A tray swings out through a slot in a PCR instrument's side. Raised 40 mm by the lift, this part closes it above height 40. Heights are from the lowered lift's top; x and y from its axis, in mm.
- Slot: y = -130 to 178, top edge at height 112. The wall's inner face is at x = 122.5.
- The tray's underside passes at height 89 with the lift down. The tubes of its plate hang through it, down to height 83.
- A bracket of 0.4 N holds this part at x = 118, at y = -10 and 100, height 58. Two springs push it up with 4.9 N together, and 12.6 N after yielding 29.
- A caught finger may meet 15 N at most.
- A sensor at (96, -112) looks down from height 118 and must see the closed shutter within 2 mm.
- Service staff pull the block's drawer out by this part, with 30 N.
- Wiped with 70% ethanol.
- 500 a year.

The shutter must be light enough for weak springs and still serve as a handle. I fold it from 1.5 mm DC01 sheet and powder coat it. It weighs 3.1 N, which with the bracket stays below the springs' 4.9 N. At twice the thickness it would sink by itself.

It is 77 mm high. Lowered, its top is 12 mm under the tray and 6 mm under the tubes; raised, it laps 5 mm over the slot's upper edge. It is 304 mm wide, 2 mm short of the slot at each end.

The top is folded inwards into a lip 11.75 mm deep, with a 3 mm inside radius. A caught finger meets a round edge instead of a cut one, the long edge is stiffened, and a hand can hook behind it to pull the drawer.

The lip ends at x = 107.75, too far out for the sensor. A 20 mm wide tab therefore runs on to x = 89 and stops 1 mm below the sensor when raised. Two 3 mm holes take pressed-in studs for the bracket.

The model, in FreeCAD:

```python
"""Shutter. z counts from the table under the instrument; the lowered lift's top is at z = 125."""

from math import cos, radians, sin, tan

import FreeCAD as App
import Part
from FreeCAD import Vector

HALF = 280
SHEET = 1.5
SLOT_Y = (70, 378)
SLOT_TOP = 237
TUBE_L = 21
TUBE_D = 6
CONE_L = 11
CONE = 17
HEADROOM = 15
NEST_Z = 222
BLOCK_X, BLOCK_Y = 156, 200
STROKE = 40
SQUEEZE = 2
BLOCK_H = 14
WELL_D = 5.7
TAPER = tan(radians(CONE / 2))
TUBE_SEAT = CONE_L - (TUBE_D - WELL_D) / 2 / TAPER
STACK_T = 4
SINK = (120, 160, 40)
PLATEN_Z = NEST_Z + HEADROOM
BLOCK_Z = round(PLATEN_Z + SQUEEZE - TUBE_L + TUBE_SEAT - STROKE - BLOCK_H)
SINK_TOP = BLOCK_Z - STACK_T
SLED_T = 5
SLED_TOP = SINK_TOP - SINK[2]
CARRIAGE_TOP = SLED_TOP - SLED_T
SHUTTER_X = HALF - 4.5 - BLOCK_X
SHUTTER_LIP = 11
SHUTTER_LAP = 5
SHUTTER_TAB = (96, -112)
SHUTTER_TOP, SHUTTER_STUDS = SLOT_TOP + SHUTTER_LAP - STROKE, [(y, 183) for y in (-10, 100)]


def bent(x, bottom, top, lip, start, end, t=SHEET, r=SHEET):
    """A sheet with outer faces at x and top, bent towards -x with inside radius r, from y = start to end."""
    cx, cz = x - r - t, top - r - t

    def on_bend(radius, angle):
        return Vector(cx + radius * cos(radians(angle)), start, cz + radius * sin(radians(angle)))

    outer = [on_bend(r + t, a) for a in (0, 45, 90)]
    inner = [on_bend(r, a) for a in (90, 45, 0)]
    foot_out, foot_in = Vector(x, start, bottom), Vector(x - t, start, bottom)
    lip_out, lip_in = Vector(lip, start, top), Vector(lip, start, top - t)
    profile = Part.Wire([
        Part.LineSegment(foot_out, outer[0]).toShape(),
        Part.Arc(*outer).toShape(),
        Part.LineSegment(outer[2], lip_out).toShape(),
        Part.LineSegment(lip_out, lip_in).toShape(),
        Part.LineSegment(lip_in, inner[0]).toShape(),
        Part.Arc(*inner).toShape(),
        Part.LineSegment(inner[2], foot_in).toShape(),
        Part.LineSegment(foot_in, foot_out).toShape(),
    ])
    return Part.Face(profile).extrude(Vector(0, end - start, 0))


x, top = SHUTTER_X - SHEET / 2, SHUTTER_TOP - SHEET / 2
shutter = bent(SHUTTER_X, CARRIAGE_TOP, SHUTTER_TOP, x - SHUTTER_LIP,
               SLOT_Y[0] + 2 - BLOCK_Y, SLOT_Y[1] - 2 - BLOCK_Y, r=3)
# its sensor's target
tab = Part.makeBox(20, 20, SHEET, Vector(SHUTTER_TAB[0] + 3 - 10, SHUTTER_TAB[1] - 10, top - SHEET / 2))
shutter = shutter.fuse(tab).removeSplitter()
for y, z in SHUTTER_STUDS:
    shutter = shutter.cut(Part.makeCylinder(3 / 2, SHEET, Vector(SHUTTER_X, y, z), Vector(-1, 0, 0)))

result = shutter
Part.show(result)
```
